Closes the large opening on top of a solvent waste cap, and comes out when a funnel or gauge goes in.

Requirements, with depths from the flat collar face round the opening:
- The collar is PTFE, 42 mm across; the opening's edge is chamfered to 31 mm.
- Plain mouth of 30.2 mm to 3.5 deep, M30 x 3.5 thread from there to 12.5, then an undercut to a floor at 16.5. The floor slopes down as a funnel inside 26.5 mm diameter.
- Seals vapour at 0.05 bar with no loose gasket to lose.
- Tightened and undone with about 1 N m, by spanner or gloved hand.
- Meets methanol, ethanol, acetonitrile and dilute acids.
- 5,000 a year.

With no gasket allowed, the head itself has to seal, so the plug is PTFE like its seat, turned and threaded from rod. The flat underside meets the collar over a land at least 3 mm wide, measured at the flats.

Nothing else may touch first. The shank is 16 mm long, and its 25.5 mm tip hangs over the funnel with 0.7 mm to spare. Under the head, a 4 mm relief at 25.5 mm diameter lets the threading tool run out and spans the opening's plain mouth. That leaves 8.5 mm of thread engaged, about 2.4 turns, ample for 1 N m. A 45° lead-in starts the coarse thread.

The head is 12 mm high, with six flats milled 37 mm apart for a spanner. Its corners stay at the turned 41.5 mm diameter, within the collar. A 2.3 mm chamfer takes the sharpness off the top for gloved hands.

The part in build123d (millimetres):

```python
"""Centre plug."""

from build123d import *

M30_D = 30
M30_ROOT = 25.5
M30_LEAD_IN = (M30_D - M30_ROOT) / 2
EDGE = 0.5  # broken edges of turned pieces
PLUG_D, PLUG_AF, PLUG_H, PLUG_CHAMFER = 41.5, 37, 12, 2.3
PLUG_L, PLUG_RELIEF = 16, 4

with BuildPart() as plug:
    with BuildSketch(Plane.XZ):
        Polygon((0, -PLUG_L), (M30_ROOT / 2, -PLUG_L), (M30_D / 2, M30_LEAD_IN - PLUG_L),
                (M30_D / 2, -PLUG_RELIEF), (M30_ROOT / 2, -PLUG_RELIEF), (M30_ROOT / 2, 0),  # thread relief
                (PLUG_D / 2 - EDGE, 0), (PLUG_D / 2, EDGE), (PLUG_D / 2, PLUG_H - PLUG_CHAMFER),
                (PLUG_D / 2 - PLUG_CHAMFER, PLUG_H), (0, PLUG_H), align=None)
    revolve(axis=Axis.Z)
    with BuildSketch():
        RegularPolygon(PLUG_AF / 2, 6, major_radius=False, rotation=30)
    extrude(amount=PLUG_L, both=True, mode=Mode.INTERSECT)

result = plug.part
```
